Two of these a year tie together the side walls of a field robot, one at the top of each end, in the corner under the deck and behind the end panel. The walls stand 312 mm apart inside, each with one 4.5 mm countersunk hole on the member's centre line; from the robot's middle, the end panel has 4.5 mm holes at ±132 mm and the deck at 0 and ±100 mm, both on that same line. At the front end a scanner's mount is also held through the panel at ±30 mm, and a 100 N push on its edge pulls 650 N on each of those two points; the place is inside the hull but may get damp.

Three faces have to take screws at right angles to each other, which a solid square bar does without brackets. I saw 16 mm square 6061-T6 to 312 mm, so its ends set the distance between the walls, then drill and tap it M4 throughout.

The cross holes go right through: each is drilled from one side, and chips and sealant have a way out. A 4 mm hole leaves 6 mm of metal on either side. The end threads are 15 mm deep and stop 7 mm short of the panel's holes at ±132 mm, so no two threads meet.

With 10 mm of screw engaged, the scanner's 650 N shears the thread at about 650 / (π × 4 × 10 / 2) = 10 MPa, which is little.

Both bars get the scanner's holes. The rear one doesn't need them, but one drawing and one drilling set-up then serve both ends.

CAD program (FreeCAD, mm):

```python
"""Top bar."""

import FreeCAD as App
import Part
from FreeCAD import Vector

HULL_W = 320
SIDE_T = 4
INNER_W = HULL_W - 2 * SIDE_T
BAR, BAR_THREAD = 16, 15  # square cross bars, and the depth of the threads in their ends
PANEL_SCREW_Y = 132
VISOR_SCREW_Y = 30
DECK_SCREW_Y = (-100, 0, 100)


def make_slope_bar():
    bar = Part.makeBox(BAR, INNER_W, BAR, Vector(-BAR / 2, -INNER_W / 2, -BAR / 2))
    holes = []
    for s in (-1, 1):
        # M4, for the side plates
        holes.append(Part.makeCylinder(2, BAR_THREAD, Vector(0, s * INNER_W / 2, 0), Vector(0, -s, 0)))
        # M4, for the panel
        holes.append(Part.makeCylinder(2, BAR, Vector(0, s * PANEL_SCREW_Y, -BAR / 2)))
    return bar.cut(holes)


bar = make_slope_bar()
holes = [Part.makeCylinder(2, BAR, Vector(0, y, -BAR / 2)) for y in (-VISOR_SCREW_Y, VISOR_SCREW_Y)]  # M4
holes += [Part.makeCylinder(2, BAR, Vector(-BAR / 2, y, 0), Vector(1, 0, 0)) for y in DECK_SCREW_Y]  # M4, for the deck

result = bar.cut(holes)
Part.show(result)
```
